A robot arm's black side panels carry a row of small coloured marks, five on each side, and this is one of them; at ten an arm we need 3,000 a year. Each sits in a recess with round ends, 11.9 mm long, 3.6 wide and 1 deep, the recesses lie at 45° and 5.8 mm apart along the panel, and the mark should stand visibly above the surface by no more than 1 mm. It carries no load, but hands brush over it indoors.

With no load to carry, the mark only has to drop in, stay put and be seen. It is printed flat in lime PLA, so the colour goes right through and a scratch does not show black.

The outline is 11.5 × 3.2 mm with full round ends, which leaves 0.2 mm all round for the spread of both prints. At 1.6 mm thick it fills the 1 mm recess and stands 0.6 proud. Glue on the recess floor holds it, so it needs no pegs or clips. The shape is the same either way up and either way round, so nobody has to sort or turn 3,000 of them.

The model, in CadQuery:

```python
"""Slash."""

import cadquery as cq

SLASH_L = 11.5
SLASH_W = 3.2
TRIM_T = 1.6
TRIM_DEPTH = 1

result = (
    cq.Workplane("XY")
    .workplane(offset=-TRIM_DEPTH)
    .slot2D(SLASH_L, SLASH_W)
    .extrude(TRIM_T)
)
```
